Please design the see-through dust lid of a pipette tip rack. Datum: centre of its rim plane when shut, z up, front −y.

The base, 119 × 83 mm with R6 corners, ends at z 3.5. At the back are two 3 mm pins, 20 mm long between cheeks, at x ±33, y 45.35, z −0.5. Rails 9 mm behind and 2 mm above their axes stop it at 100°. At the front a 5.5 mm wide catch spans z −1 to −6.5, out to y −47, with a barb below at y −44.9, z −7.1.

Inside, tips reach z 18.5, grip tabs at x ±57.9 z 12.5. Next rack on the roof: foot 115.4 × 79.4 mm, rear legs within x ±45.

One finger undoes it at 3 to 10 N; lifting the rack by it takes 1.1 N. Autoclave 121 °C; 500,000 a year; moulds without slides.

One piece has to be clear, snap on to pins and carry its own latch. Clarified polypropylene does all three: it stands 121 °C and folds repeatedly where it is thin. It is injection moulded, mostly 1.1 mm thick, with 1.5 mm in the back wall that lands on the rails.

The latch is a flap, moulded flat in the rim's plane and hung on two webs 6 mm wide and 0.3 mm thick. Folded down, its 7 mm window passes over the catch, and the window's edge clicks 0.5 mm behind the barb. The shoulder clears the base's rim by 0.7 mm at the front, so the lid can spring as it clicks.

At each pin two stiff hooks lie over the top and a nib between them snaps below, through a 2.5 mm mouth. Side by side, they need no slide. Corner ribs 2 mm high locate the next rack and leave the back open for its legs.

The model, in build123d:

```python
"""Lid."""

from math import radians, tan
from build123d import *

DRAFT, RIB_DRAFT, SHUT_DRAFT = 1, 0.5, 3  # walls, ribs, and faces where the mould's halves pass each other
EDGE_R, ROOT_R = 0.5, 0.3
PLAY = 0.25  # a side, between mouldings
BASE_L, BASE_W, BASE_H, BASE_R = 119, 83, 38, 6
BAND_Z, BAND_STEP = 28, 1.3
PARTING_Z = 34  # the base's widest line, level with the pins' axes; the base's heights count from the bench
FOOT_IN = BAND_STEP + BAND_Z * tan(radians(DRAFT))
LID_WALL, LID_BACK = 1.1, 1.5  # the back wall bears on the stops
LID_LEAD, LID_LEAD_ANGLE = 0.5, 25
LID_L, LID_W, LID_R = BASE_L + 2 * (PLAY + LID_WALL), BASE_W + 2 * (PLAY + LID_WALL), BASE_R + PLAY + LID_WALL
LID_H, LID_LAP, LID_STEP, ARCH_R = 28.5, 3.5, 1, 6
SEAM_Z = BASE_H - LID_LAP  # the shut lid's rim
GIVE, GIVE_Y = 0.7, -12  # ahead of this the lid's shoulder clears the base's rim, so that both fronts can spring as the latch clicks
STACK_H, STACK_LEG = 2, 15
FLAP_W, FLAP_L, FLAP_T, FLAP_R = 23, 13.5, 1.2, 5
WEB_T, WEB_L, WEB_R = 0.3, 1.5, 1  # living hinge: a round groove fixes the fold
SLOT_W, SLOT_L, WINDOW_W, WINDOW_LIP = 11, 4, 7, 0.4
LUG_W, LUG_L, LUG_H, LUG_Z = 6, 2.5, 1.5, 1.5
PIP_W, PIP_L, PIP_H = 3.5, 1.5, 0.2
GUIDE_W, GUIDE_H = 1.2, 0.6
FOLD_Y = -(LID_W + WEB_L) / 2
WINDOW_END = FOLD_Y - (SEAM_Z - BAND_Z) - 0.1  # just under the catch when folded
PIN_D, PIN_L, PIN_PLAY, PIN_OUT = 3, 20, 0.2, 2.5
HINGE_X, HINGE_Y, RIM_Z = 33, LID_W / 2 + PIN_OUT, SEAM_Z - PARTING_Z
CHEEK_R = 2.2
HOOK_W, HOOK_T, HOOK_DOWN, HOOK_TIP, HOOK_LEAD = 6.3, 1.8, 2.3, 0.6, 0.5
HOOK_PITCH, SEAT_R = PIN_L - HOOK_W - 2 * PIN_PLAY, (PIN_D + PIN_PLAY) / 2
NIB_W, NIB_TIP = 5, (-0.9, -1.5)  # leaves a mouth 0.5 narrower than the pin


def tier(length, width, radius, z0, z1, draft=DRAFT, inset=0, at=(0, 0)):
    """A block with round corners, less an inset all round, that narrows by its draft from z0 to z1."""
    with BuildPart() as block:
        with BuildSketch(Plane((*at, z0), (1, 0, 0), (0, 0, z1 - z0))):
            if radius:
                RectangleRounded(length - 2 * inset, width - 2 * inset, radius - inset)
            else:
                Rectangle(length - 2 * inset, width - 2 * inset)
        extrude(amount=abs(z1 - z0), taper=draft)
    return block.part


def lean(height, draft=DRAFT):
    return height * tan(radians(draft))


def upright(edges):
    return edges.filter_by(lambda edge: abs(edge.tangent_at().Z) > 0.9)


def blade(profile, width, z, up=DRAFT, down=DRAFT):
    """A profile in y and z, so wide along x at the height z."""
    box = profile.bounding_box()
    span = (width, box.size.Y + 10, 0, z)
    with BuildPart() as part:
        extrude(profile, width, both=True)
        add(tier(*span, box.max.Z + 1, up, at=(0, box.center().Y)) + tier(*span, box.min.Z - 1, down, at=(0, box.center().Y)), mode=Mode.INTERSECT)
    return part.part


def lid_form(inset=0):
    """Shell with a wider band that arches at each end: the lid's outside or, inset by a wall, its inside."""
    band, back = LID_LAP + LID_WALL - inset, LID_BACK - inset if inset else 0
    with BuildPart() as form:
        add(tier(LID_L, LID_W - back, LID_R, 0, LID_H - inset, RIB_DRAFT, inset + LID_STEP, (0, -back / 2)))
        fillet(form.faces().sort_by(Axis.Z)[-1].edges(), EDGE_R)
        with BuildPart():
            add(tier(LID_L, LID_W, LID_R, 0, LID_H / 2, RIB_DRAFT, inset))
            with BuildSketch(Plane.YZ):
                Polygon((-LID_W, band + GIVE), (-LID_W, 0), (LID_W, 0), (LID_W, band), (GIVE_Y, band), (LID_R - LID_W / 2, band + GIVE), align=None)
                with Locations((0, LID_LAP)):
                    Circle(ARCH_R + LID_WALL - inset)
            extrude(amount=LID_L, both=True, mode=Mode.INTERSECT)
    return form.part


def lid_room():
    """The inside of the lid, with a lead-in along the rim's front and ends."""
    return lid_form(LID_WALL) + tier(LID_L, LID_W - LID_WALL, LID_R, 0, LID_LAP / 2, LID_LEAD_ANGLE, LID_WALL - LID_LEAD, (0, -LID_WALL / 2))


front = -LID_W / 2
with BuildPart() as lid:
    add(lid_form())

    # Stacking ribs round the roof's corners; they take the next rack's foot
    with BuildPart():
        add(tier(LID_L, LID_W, LID_R, 0, LID_H + STACK_H, RIB_DRAFT, LID_STEP))
        add(tier(BASE_L, BASE_W, BASE_R, LID_H + STACK_H, LID_H, SHUT_DRAFT, FOOT_IN - PLAY - lean(STACK_H, SHUT_DRAFT)), mode=Mode.SUBTRACT)
        Box(LID_L - 2 * STACK_LEG, LID_W, 3 * LID_H, mode=Mode.SUBTRACT)
        Box(LID_L, LID_W - 2 * STACK_LEG, 3 * LID_H, mode=Mode.SUBTRACT)

    # Latch flap on two living-hinge webs; the window's far edge is bevelled to a lip that snaps behind the barb
    with BuildPart():
        with BuildSketch() as outline:
            with Locations((0, front + LID_WALL / 4)):
                Rectangle(FLAP_W, FLAP_L + LID_WALL / 4, align=(Align.CENTER, Align.MAX))
            fillet(outline.vertices().group_by(Axis.Y)[0], FLAP_R)
            with Locations((0, front)):
                Rectangle(SLOT_W, 2 * SLOT_L, mode=Mode.SUBTRACT)
                Rectangle(WINDOW_W, 2 * (front - WINDOW_END), mode=Mode.SUBTRACT)
        extrude(amount=FLAP_T)
        with BuildSketch(Plane.YZ):
            Polygon((WINDOW_END, WINDOW_LIP), (WINDOW_END, FLAP_T), (WINDOW_END - FLAP_T + WINDOW_LIP, FLAP_T), align=None)
        extrude(amount=WINDOW_W / 2, both=True, mode=Mode.SUBTRACT)
        with Locations((0, FOLD_Y, WEB_T + WEB_R)):
            Cylinder(WEB_R, FLAP_W, rotation=(0, 90, 0), mode=Mode.SUBTRACT)
        with Locations((0, front - SLOT_L, 0)), GridLocations(WINDOW_W + GUIDE_W, 0, 2, 1):
            Box(GUIDE_W, front - SLOT_L - WINDOW_END, GUIDE_H, align=(Align.CENTER, Align.MAX, Align.MAX))

    # Lug between the webs, with an oval pip under it
    with Locations((0, front + LID_WALL / 2, LUG_Z)):
        Box(LUG_W, LUG_L + LID_WALL / 2, LUG_H, align=(Align.CENTER, Align.MAX, Align.MIN))
    with BuildSketch(Plane.XY.offset(LUG_Z)):
        with Locations((0, front - LUG_L / 2)):
            SlotOverall(PIP_W, PIP_L)
    extrude(amount=-PIP_H)

    # Hinge: stiff hooks over the pins, open downward, and a nib between each pair that snaps under the pin
    band, out, tip = -PIN_OUT - LID_WALL / 2, SEAT_R + HOOK_T, SEAT_R + HOOK_LEAD
    with BuildSketch(Plane.YZ, mode=Mode.PRIVATE) as hook:
        Polygon((band, RIM_Z), (0, RIM_Z), (SEAT_R, 0), (SEAT_R, -SEAT_R), (tip, -HOOK_DOWN), (tip + HOOK_TIP, -HOOK_DOWN), (out, RIM_Z), (out - lean(out), out - HOOK_LEAD), (band, RIM_Z + LID_LAP + LID_WALL / 2), align=None)
        fillet(hook.vertices().sort_by(Axis.Y)[-2], CHEEK_R)
        Circle(SEAT_R, mode=Mode.SUBTRACT)
    with BuildSketch(Plane.YZ, mode=Mode.PRIVATE) as nib:
        Polygon((band, RIM_Z), (-SEAT_R - HOOK_TIP, -HOOK_DOWN), (-SEAT_R, -HOOK_DOWN), NIB_TIP, (NIB_TIP[0], 0), (-SEAT_R, 0), (-SEAT_R, RIM_Z), (band, out), align=None)
        Circle(SEAT_R, mode=Mode.SUBTRACT)
    hinges = [Pos(x, HINGE_Y, -RIM_Z) for x in (-HINGE_X, HINGE_X)]
    with Locations(hinges), GridLocations(HOOK_PITCH, 0, 2, 1):
        add(blade(hook.sketch, HOOK_W, RIM_Z, up=SHUT_DRAFT))
    fillet(upright(lid.edges(Select.NEW)), ROOT_R)
    with Locations(hinges):
        add(blade(nib.sketch, NIB_W, RIM_Z, down=SHUT_DRAFT))
    add(lid_room(), mode=Mode.SUBTRACT)

result = lid.part
```
